A quadcopter's battery is to be a closed pack that slides in from the tail. Design its open-topped box; a lid closes it at height 12.55. Datum: aircraft centre, nose −x, heights from the ground.

- Cell: 23 x 17 x 6.5 mm, 5.2 g, its front 4.2 mm only 2.85 mm high; it may swell by a tenth of its thickness.
- Bay: 20.3 mm wide at its floor, which lies at height 4.3 and ends at x = 14.4; the pack stops at x = −11.5. Behind x = 14.5 only 9.8 mm of width is free, up to x = 16.2.
- Socket in the front wall at y = −6.4, height 9.75: 4.4 mm wide, 3.0 mm high, 4.3 mm long, with flanges above and below, 0.6 mm high and 0.5 mm thick, starting 1.15 mm behind its mouth.
- Catch: a springy floor with a window 4.8 mm wide, from x = 10.3 to 13.0.
- Fingers reach the pack's sides behind x = 9, below 9.8, where the bay's side walls are cut away.
- Pulled out by hand, often. 300,000 a year.

The pouch cell is soft, so the box has to take all handling. ABS walls of 1.05 mm do that, and inside there is 7.2 mm of height. With 0.05 mm of tape below the cell, 0.65 mm is left for swelling.

A tooth 0.85 mm deep drops into the floor's window. Its front ramp is 30°, so the pack goes in easily. The rear one is 50°, so it holds but still yields to a pull.

That pull needs grip on a smooth, narrow box. Three ribs a side grow from 0.44 to 0.84 mm toward the tail, so a pinch draws the pack out and doesn't slide. A 1.0 mm ridge under the tail tab serves a fingernail.

The front wall is notched from above, so the socket drops in with its lower flange behind the wall. The upper one has only the open notch before it, so the lid needs a tongue that fills the notch and takes that flange's pull. Nothing in the box backs the socket when the pack is pushed in, so the lid also needs a lip close behind it, or the cell takes that push. The mould parts at the rim, with a slide on each flank for the ribs.

CAD program (build123d, mm):

```python
"""Battery case."""

import math
from functools import cache
from build123d import *

WALL = 1.0
DRAFT = 0.6
INSIDE_R = 0.25  # where walls meet floors
UP = (Align.CENTER, Align.CENTER, Align.MIN)
BAY_Z = 3.3
HUMP_R = 4.9
HUMP_END = 16.2
PLAY = 0.12
BAY_FLOOR = BAY_Z + WALL
CATCH_EDGE = 13.0
TOOTH_W, TOOTH_H, TOOTH_FLAT, TOOTH_IN, TOOTH_OUT = 4.0, 0.85, 0.3, 30, 50
GRIP_X, GRIP_TOP, GRIP_PITCH, GRIP_RIB_W, GRIP_RIB_H, RIDGE_W, RIDGE_H = 10.2, 9.55, 1.6, 0.9, (0.5, 0.7, 0.9), 5.6, 1.0
PACK_FRONT, PACK_END, PACK_Y, PACK_Z0, PACK_Z1, CASE_WALL = -11.5, 14.5, 9.95, 4.35, 13.55, 1.05
POLE_Y = -6.4
POLE_Z = 9.75
SOCKET_W = 4.4
SOCKET_H = 3.0


def lean(height):
    return height * math.tan(math.radians(DRAFT))


def level(z):
    return Plane.XY.offset(z)


def both_sides(half):
    return half + [(x, -y, *r) for x, y, *r in reversed(half)]


def rounded(corners):
    """A face through corners (x, y) or (x, y, radius)."""
    if sum(a[0] * b[1] - a[1] * b[0] for a, b in zip(corners, corners[1:] + corners[:1])) < 0:
        corners = corners[::-1]
    points, runs = [Vector(*c[:2]) for c in corners], []
    for k, corner in enumerate(corners):
        p, r = points[k], (*corner, 0)[2]
        a, b = (points[k - 1] - p).normalized(), (points[(k + 1) % len(points)] - p).normalized()
        half = math.acos(a.dot(b)) / 2
        runs.append((p + a * (r / math.tan(half)), p + (a + b).normalized() * (r / math.sin(half) - r), p + b * (r / math.tan(half))))
    with BuildSketch() as sketch:
        with BuildLine():
            for run, following in zip(runs, runs[1:] + runs[:1]):
                if (run[0] - run[2]).length > 1e-6:
                    ThreePointArc(*run)
                if (run[2] - following[0]).length > 1e-6:
                    Line(run[2], following[0])
        make_face()
    return sketch.face()


def sunk(outline, top, bottom, radius=0.0):
    """A drafted body that narrows from its outline at top down to bottom, where its edges may be rounded."""
    body = Solid.extrude_taper(level(top) * outline, (0, 0, top - bottom), DRAFT).mirror(level(top))
    return body.fillet(radius, body.faces().sort_by(Axis.Z)[0].edges()) if radius else body


def box_plan(x0, x1, y, r0, r1):
    return rounded(both_sides([(x0, y, r0), (x1, y, r1)]))


def pack_plan(inset=0.0):
    """The pack seen from above, with the tab that stands out at the tail."""
    y, tab = PACK_Y + lean(PACK_Z1 - PACK_Z0) - inset, HUMP_R - 0.5 - inset
    return rounded(both_sides([(PACK_FRONT + inset, y, 1.4 - inset), (PACK_END - inset, y, 1.4 - inset),
                               (PACK_END - inset, tab), (HUMP_END - inset, tab, 1.4 - inset)]))


LID_Z = PACK_Z1 - WALL


def grip_ribs():
    """Three ribs a side, each taller than the one before, so that a pinch pulls and doesn't slide."""
    with BuildPart() as p:
        for k, height in enumerate(GRIP_RIB_H):
            x, inner, outer = GRIP_X + k * GRIP_PITCH, PACK_Y - CASE_WALL / 2, PACK_Y + height
            x0, x1 = x - GRIP_RIB_W / 2, x + GRIP_RIB_W / 2
            add(sunk(rounded([(x0, inner), (x1, inner), (x1, outer, 0.3), (x0, outer, 0.15)]), GRIP_TOP, PACK_Z0 + 0.6))
        mirror(about=Plane.XZ)
    return p.part


@cache
def make_battery_case():
    with BuildPart() as p:
        add(sunk(pack_plan(), LID_Z, PACK_Z0))
        fillet(p.faces().sort_by(Axis.Z)[0].edges(), 0.4)
        # Ribbed flanks, and a ridge under the tab for a nail
        add(grip_ribs())
        add(sunk(box_plan(HUMP_END - 1.1, HUMP_END - 0.1, RIDGE_W / 2, 0.2, 0.2), PACK_Z0 + 0.6, PACK_Z0 - RIDGE_H))
        add(sunk(pack_plan(CASE_WALL), LID_Z, PACK_Z0 + WALL, INSIDE_R), mode=Mode.SUBTRACT)
        with Locations((PACK_FRONT, POLE_Y, POLE_Z - SOCKET_H / 2)):
            Box(3, SOCKET_W + 2 * PLAY, 5, align=UP, mode=Mode.SUBTRACT)
        # Tooth for the bay's catch: a gentle ramp going in, and a steep one that lies on the window's edge
        with BuildSketch(Plane.XZ):
            way_in, way_out = (1 / math.tan(math.radians(angle)) for angle in (TOOTH_IN, TOOTH_OUT))
            heel, tip = CATCH_EDGE + (PACK_Z0 - BAY_FLOOR) * way_out, PACK_Z0 - TOOTH_H
            crest = heel - TOOTH_H * way_out
            Polygon((crest - TOOTH_FLAT - TOOTH_H * way_in, PACK_Z0), (crest - TOOTH_FLAT, tip), (crest, tip), (heel, PACK_Z0), align=None)
        extrude(amount=TOOTH_W / 2, both=True)
    return p.part


result = make_battery_case()
```
